Four sliding catches in each plate reader, 800 a year, hold stacks of microplates by the skirt; a pair carries five filled plates, 3.9 N, or a hand pressing with 100 N, and must let a plate rise past from below and then close under it. From the nest wall, the base plate and the catch's middle, the pocket is 8 mm high, 66.4 mm long to 2 mm behind the wall and 85 mm from there to 12.6 mm; the base plate begins 1 mm behind the wall, and plates have 0.82 mm of play across the nest. A spring 3 mm wide, 13.2 mm long when free and 0.16 N/mm stiff presses from the pocket's rear, 2.5 mm up, and on some a fork below draws two 2.5 mm pins, 6.3 mm behind the wall and 38.5 mm either side of the middle; spills and ethanol reach it.

The catch has to hold from above and yield from below. Its flat top reaches 2.5 mm into the nest, so a plate against the far wall still rests on 2.5 − 0.82 = 1.7 mm. Underneath, the nose slopes back at 30 degrees from vertical. With friction of 0.3, a rising plate then lifts the catch with tan(30° + 16.7°) = 1.06 times the force that pushes it aside. The lift presses the catch against the pocket's roof, which rubs too, so a spring force of 1 N asks the plate for about 1.06 / (1 − 0.3 × 1.06) = 1.6 N. At 45 degrees it would ask 1.86 / (1 − 0.3 × 1.86) = 4.2 N.

I mill it from 303 stainless steel, which needs no coating against spills, and passivate it.

The tail, 84 mm long, stops behind the pocket's mouth. At 7.8 mm high it has 0.2 mm of play. A hand's 50 N on one nose tries to tip it over the base plate's edge, and the pocket's roof holds the tail down.

The spring sits in a 3.2 mm bore, 7 mm deep, as the pocket is short. Every catch has both pin holes, so all four are alike.

The part in CadQuery (millimetres):

```python
"""Catch."""

import math
import cadquery as cq

SIDES = (-1, 1)
PIN_HOLE = 2.48

CATCH_LENGTH, CATCH_H, CATCH_REACH, CATCH_RAMP, CATCH_SLOPE = 66, 7.8, 2.5, 6, 30
CATCH_EAR = 84
CATCH_STOP = 2
CATCH_TAIL = 9
CATCH_PINS, CATCH_SEAT = [(6.3, s * 38.5) for s in SIDES], (2, 0, 2.5)

foot = CATCH_RAMP * math.tan(math.radians(CATCH_SLOPE)) - CATCH_REACH

# a rising plate pushes the ramp aside
catch = (
    cq.Workplane("XZ")
    .polyline([(foot, 0), (CATCH_TAIL, 0), (CATCH_TAIL, CATCH_H), (-CATCH_REACH, CATCH_H), (-CATCH_REACH, CATCH_RAMP)])
    .close()
    .extrude(CATCH_LENGTH / 2, both=True)
)

ears = (
    cq.Workplane("XY", origin=(CATCH_STOP, 0, 0))
    .box(CATCH_TAIL - CATCH_STOP, CATCH_EAR, CATCH_H, centered=(False, True, False))
    .edges("|Z")
    .fillet(2)
)

reliefs = (
    cq.Workplane("XY")
    .pushPoints([(CATCH_STOP, s * (CATCH_LENGTH / 2 + 1.9)) for s in SIDES])
    .circle(3.8 / 2)
    .extrude(CATCH_H)
)
pins = cq.Workplane("XY").pushPoints(CATCH_PINS).circle(PIN_HOLE / 2).extrude(CATCH_H)
seat = cq.Workplane("YZ", origin=CATCH_SEAT).circle(3.2 / 2).extrude(CATCH_TAIL)

result = catch.union(ears).cut(reliefs).cut(pins).cut(seat)
```
